The nose of a small robot car runs on a loose steel ball. This part keeps the ball in place under the deck. All sizes in mm from the ball's centre.

- Ball 10 in diameter, free to roll any way and not to fall out when the car is lifted.
- The deck's underside is 9.9 above; it is 1.6 thick and has 2.4 holes 7.5 to the left and right.
- A separate round seat, 8.8 across, fills the height between ball and deck and carries the weight. It needs free room all round.
- The floor is 5 below; keep at least 2.5 clear of it.
- Two sensors hang beside it: their nearest corners are 9.35 sideways and 2.5 ahead.
- Sideways knocks come from table legs and mat edges. Yearly need: 5,000.

With the weight on the seat, the cup only has to guide the ball and hold it. It is moulded in PA6, which is tough enough for a thin lip and slides well on steel.

The ball drops in from above, so the lip needs no snap. The room is a sphere of 5.15 mm radius, 0.15 mm larger than the ball, and ends in an opening 9.4 mm across that a 10 mm ball can't pass. The lip lies 2.1 mm below the ball's centre, 2.9 mm above the floor. Above the ball the bore widens slightly toward the deck, so the core draws out upward.

Two ears carry 1.7 mm pilots for 2.2 × 8 tapping screws from above. They are 7 mm high and take in 6.4 mm of screw; 1.7 mm of that is its point, so 4.7 mm of full thread holds. Their 2.5 mm radius leaves 0.6 mm to the sensors.

The part in build123d (millimetres):

```python
"""Ball cup. About the ball's centre. The ball goes in from above and stays behind the lip."""

from math import radians, sqrt, tan
from build123d import *

UNDER = (Align.CENTER, Align.CENTER, Align.MAX)
DRAFT = 1
LEAN = tan(radians(DRAFT))
TYRE_R = 21.5
MOTOR_H = 10
PCB_T = 1.6
DECK = TYRE_R - MOTOR_H / 2
BELLY = DECK - PCB_T
CASTER_PITCH = 15
CUP_R, CUP_END = 7.2, 3.6
BALL_D, BALL_PLAY, CUP_LIP = 10, 0.15, 0.7
CUP_EAR_R = 2.5
CUP_EAR_H = 7
CUP_PILOT = 1.7

top, end, room = BELLY - BALL_D / 2, CUP_END - BALL_D / 2, BALL_D / 2 + BALL_PLAY
with BuildPart() as cup:
    with BuildSketch(Plane.XY.offset(top)):
        Circle(CUP_R)
    extrude(amount=end - top, taper=DRAFT)
    fillet(cup.edges().group_by(Axis.Z)[0], 0.8)
    with BuildSketch(Plane.XY.offset(top)):
        SlotCenterToCenter(CASTER_PITCH, 2 * CUP_EAR_R)
    extrude(amount=-CUP_EAR_H, taper=DRAFT)
    fillet(cup.edges(Select.NEW).filter_by_position(Axis.Z, end, top - 0.1), 0.6)
    with Locations((0, 0, end)):
        Cone(room + 0.1, room + 0.1 + CUP_LIP, CUP_LIP, align=UNDER)
    with BuildSketch(Plane.XZ):
        with BuildLine():
            lip = (sqrt(room ** 2 - (end - CUP_LIP) ** 2), end - CUP_LIP)
            RadiusArc(lip, (room, 0), -room)
            Polyline((room, 0), (room + top * LEAN / 2, top - 0.3), (room + 0.25, top), (0, top), (0, lip[1]), lip)
        make_face()
    revolve(axis=Axis.Z, mode=Mode.SUBTRACT)
    with GridLocations(CASTER_PITCH, 0, 2, 1):
        with Locations((0, 0, top)):
            Cylinder(CUP_PILOT / 2, CUP_EAR_H, align=UNDER, mode=Mode.SUBTRACT)

result = cup.part
```
